- The knuckle end of a telescoping drive bar in a prosthetic finger. It also stops the finger when straight and when fully bent.
- Datum: knuckle pivot axis; x forward along the bar, z up.
- Pivot: a 3.005 mm hardened dowel, 8 mm long, fixed in this part and turning in bushes 3.6 mm apart.
- Fork floor: a flat 3 mm behind the pivot. It must stop the bar at 0° and at 72° downward.
- Front bar: a sleeve 3.6 mm wide and 4.1 mm high inside, centred on the axis, from x 5.5 to 16.5 at its shortest. An M2.5 screw with a 1.45 mm dog enters from above at x 7.6. The sleeve must also lock 2.5 and 5 mm further forward.
- Loads: 1.4 N m of twist along the bar, 2.1 N m against the bent stop at the longest setting.
- Sweat and soap; 300 a year.

Twist decides the section. A round rod would hang on its set screw alone, so this one is rectangular, 3.5 × 4 mm, and the sleeve's walls take the torque. Even counted as only 3.3 mm high at the dog holes, it sees under 180 MPa of shear from 1.4 N m.

It is milled from pre-hardened 420 stainless and passivated. Side-on it is one profile of constant 3.5 mm thickness, so most of it is cut in a single setting.

The eye has a 2.8 mm radius and a 2.98 mm hole, a press fit on the dowel. Above and behind it a heel meets the fork's floor when the finger is straight. A lug below meets the same floor at 72°. The lug bears about 3.3 mm from the pivot, so 2.1 N m becomes some 640 N, spread over a face 1.3 mm high.

Three blind holes, 1.5 mm across and 0.7 mm deep, at x 7.6, 10.1 and 12.6 give the length settings. The rod reaches x 16.5, which leaves 6 mm inside the sleeve at the longest.

The model, in CadQuery:

```python
"""Upper rear bar. An eye and a rod. Its heel meets the fork's floor when the finger is straight, and the lug under it at full bend."""

import math
import cadquery as cq

PIN_PRESS = 0.02
DOG = 1.5
DOG_DEEP = 0.7
SETTINGS = (0, 2.5, 5)
INSIDE = 1.1
LEAD_IN = 0.2
UPPER_PIVOT = (3.5, 4.5)
BEND = 72  # degrees at the knuckle; it turns the middle joint by 92 and the end joint by 83
KNUCKLE_PIN = 3
UPPER_THICK = 3.5
UPPER_EYE_R = 2.8
FORK_DEEP = 3
SLIDE_HIGH = 4
SLIDE_NOSE = 0.6
HEEL, LUG = (3, 4.6), (2.6, 4.2)  # where the two stops of the upper eye meet the fork's floor, above and below the pivot
UPPER_SLEEVE, UPPER_SET_X = (9, 20), 11.1


def eye_tangent(point, side):
    """Where the line from a point (x, z) touches the eye; side 1 is counterclockwise of the point, -1 clockwise."""
    angle = math.atan2(point[1], point[0]) + side * math.acos(UPPER_EYE_R / math.hypot(*point))
    return UPPER_EYE_R * math.cos(angle), UPPER_EYE_R * math.sin(angle)


half, end = SLIDE_HIGH / 2, UPPER_SLEEVE[1] - UPPER_PIVOT[0]
bend = math.radians(BEND)
root, tip = (
    (z * math.sin(bend) - FORK_DEEP * math.cos(bend), -z * math.cos(bend) - FORK_DEEP * math.sin(bend)) for z in LUG
)
heel = (-FORK_DEEP, HEEL[0])

# rounded corners (x, z, r), counterclockwise from the lug to the heel
corners = [
    (*tip, 0.3),
    (tip[0] + 0.8, -half, INSIDE),
    (end, -half, SLIDE_NOSE),
    (end, half, SLIDE_NOSE),
    (UPPER_EYE_R + 0.7, half, 3),
    (1.2 - FORK_DEEP, HEEL[1], 0.8),
    (-FORK_DEEP, HEEL[1], 0.3),
]

bar = (
    cq.Workplane("XZ")
    .moveTo(*heel)
    .lineTo(*eye_tangent(heel, 1))
    .tangentArcPoint(eye_tangent(root, -1), relative=False)
    .lineTo(*root)
    .polyline([(x, z) for x, z, r in corners], includeCurrent=True)
    .close()
    .moveTo(0, 0)
    .circle((KNUCKLE_PIN - PIN_PRESS) / 2)
    .extrude(UPPER_THICK / 2, both=True)
)
for x, z, r in corners:
    bar = bar.edges(cq.selectors.NearestToPointSelector((x, 0, z))).fillet(r)

# lead-in at both mouths of the pin's hole
bar = bar.edges(
    cq.selectors.NearestToPointSelector((0, -UPPER_THICK / 2, 0))
    + cq.selectors.NearestToPointSelector((0, UPPER_THICK / 2, 0))
).chamfer(LEAD_IN)

dogs = (
    cq.Workplane("XY", origin=(0, 0, half))
    .pushPoints([(UPPER_SET_X - UPPER_PIVOT[0] + setting, 0) for setting in SETTINGS])
    .circle(DOG / 2)
    .extrude(-DOG_DEEP)
)

result = bar.cut(dogs)
```
